- Closes the battery bay under a robotic mower and holds the pack up. The owner removes it to change the pack.
- Datum: centre of the bay's mouth, on the flat underside of the housing; z up.
- Bay mouth: 71.6 × 121.6, the long way across the mower.
- Pack: 67 × 95, 0.5 kg, underside at z 5; a foam pad above presses it down.
- Seal: foam strip 5.5 wide round the mouth, 3 thick, to be squeezed to 2 all round.
- Housing has four 2.8 pilot holes at (±13, ±71).
- Carrying handle's legs begin at y ±80. Stay above z −25 for ground clearance.
- Wet grass, splashes, 0 to 40 °C.
- 20,000 a year.

The gap for the foam must be 2 mm everywhere, although the screws sit only at the two short ends, 142 apart. That decides the shape.

The cover is an ABS moulding with a 3 mm plate of 87 × 156. Round pads at the four screws rise 2 mm to the housing, so the gap does not depend on how hard the owner tightens them.

Between the screws the long sides would bow under the foam's push. A rim 10 deep, 2.5 thick at its root, runs round the underside. With it the long sides are 20 deep, tray wall included, instead of 10. The rim ends at z −15, well above the limit.

A hollow tray rises from the plate to z 5 and carries the pack. It is 69.2 × 119.2 at its foot and tapers by 2°, so it finds its way into the bay and leaves the mould easily.

The model, in build123d:

```python
"""Battery cover, drawn where it sits in the mower: the brief's datum lies at (60, 0, 76), z up."""

import math
from build123d import *

def oblong(x0, x1, y0, y1, r):
    """Outlines are lists of corners (x, y, radius)."""
    return [(x0, y0, r), (x1, y0, r), (x1, y1, r), (x0, y1, r)]


WALL = 3
ROUND = WALL / 2  # radius of the inside corners between walls
UP = Vector(0, 0, 1)
SIDES = (-1, 1)
CLEAR = 4.0
SUMP_Z = 76
BAY, BAY_TOP, BATTERY = oblong(25, 95, -60, 60, 5), 121, (67, 95, 38)  # ten 18650 cells, 5S2P
HATCH = oblong(16, 103, -78, 78, 9)
HATCH_SCREWS = [(47, 71), (73, 71)]
HATCH_Z = 74
HATCH_RIM = (2.5, 10)  # root and depth of the rim under the battery cover, which keeps its long sides flat on the gasket
BATTERY_Z = BAY_TOP - BATTERY[2] - 2


def tan(degrees):
    return math.tan(math.radians(degrees))


def both(*points):
    """The points and their mirror images on the other side of the mower."""
    return [(p[0], s * p[1], *p[2:]) for p in points for s in SIDES]


def pin(at, d, z0, z1, draft=0.0):
    """A round along z, d across at z0, that grows by its draft toward z1."""
    plane = Plane((at[0], at[1], z0), z_dir=(0, 0, math.copysign(1, z1 - z0)))
    h = abs(z1 - z0)
    return Solid.make_cone(d / 2, d / 2 + h * tan(draft), h, plane) if draft else Solid.make_cylinder(d / 2, h, plane)


def contour(corners, inset=0.0):
    """A closed wire in XY through corners (x, y, radius), drawn in by inset."""
    points = [Vector(c[0], c[1]) for c in corners]
    sense = math.copysign(1, sum(a.cross(b).Z for a, b in zip(points, points[1:] + points[:1])))
    runs = []
    for k, p in enumerate(points):
        a, b = (p - points[k - 1]).normalized(), (points[(k + 1) % len(points)] - p).normalized()
        na, nb, turn = UP.cross(a) * sense, UP.cross(b) * sense, math.copysign(1, a.cross(b).Z * sense)
        p = p + (na + nb) * (inset / (1 + na.dot(nb)))
        r = max(corners[k][2] - inset * turn, 0.3) if len(corners[k]) > 2 and corners[k][2] else 0
        half = math.radians(a.get_angle(b)) / 2
        runs.append((p - a * r * math.tan(half), p + (b - a).normalized() * r * (1 / math.cos(half) - 1), p + b * r * math.tan(half)) if r else (p,))
    edges = []
    for run, after in zip(runs, runs[1:] + runs[:1]):
        if len(run) > 1:
            edges.append(Edge.make_three_point_arc(*run))
        edges.append(Edge.make_line(run[-1], after[0]))
    return Wire(edges)


def prism(corners, z0, z1, inset=0.0, draft=0.0):
    """The outline from z0 to z1, drawn in by inset at z0; it narrows by its draft toward z1."""
    start = contour(corners, inset).translate((0, 0, z0))
    if not draft:
        return Solid.extrude(Face(start), (0, 0, z1 - z0))
    return Solid.make_loft([start, contour(corners, inset + abs(z1 - z0) * tan(draft)).translate((0, 0, z1))], ruled=True)


def inner_edges(shape, *levels):
    """The edges round all that stands on the level faces at these heights, or is sunk into them."""
    return [e for face in shape.faces().filter_by(Plane.XY) if any(abs(face.center().Z - z) < 0.01 for z in levels) for wire in face.inner_wires() for e in wire.edges()]


def cut(*shapes):
    add(list(shapes), mode=Mode.SUBTRACT)


def hatch_tray(depth):
    """The part of the battery cover that rises into the bay and carries the pack."""
    low = HATCH_Z - 1 - (depth + HATCH_RIM[1] if depth else 0)  # its room runs on through the rim
    return prism(BAY, low, BATTERY_Z - depth, 0.4 + depth - (HATCH_RIM[1] * tan(2) if depth else 0), 2)


(root, deep), face = HATCH_RIM, HATCH_Z - WALL
with BuildPart() as hatch:
    add([prism(HATCH, face, HATCH_Z), hatch_tray(0), *(pin(p, 8, HATCH_Z - 1, SUMP_Z) for p in both(*HATCH_SCREWS))])
    add(prism(BAY, face, face - deep, 0.4 + WALL - root, 1))
    fillet(inner_edges(hatch, face), ROUND)
    cut(hatch_tray(WALL), *(pin(p, CLEAR, HATCH_Z - WALL, SUMP_Z) for p in both(*HATCH_SCREWS)))

result = hatch.part
```
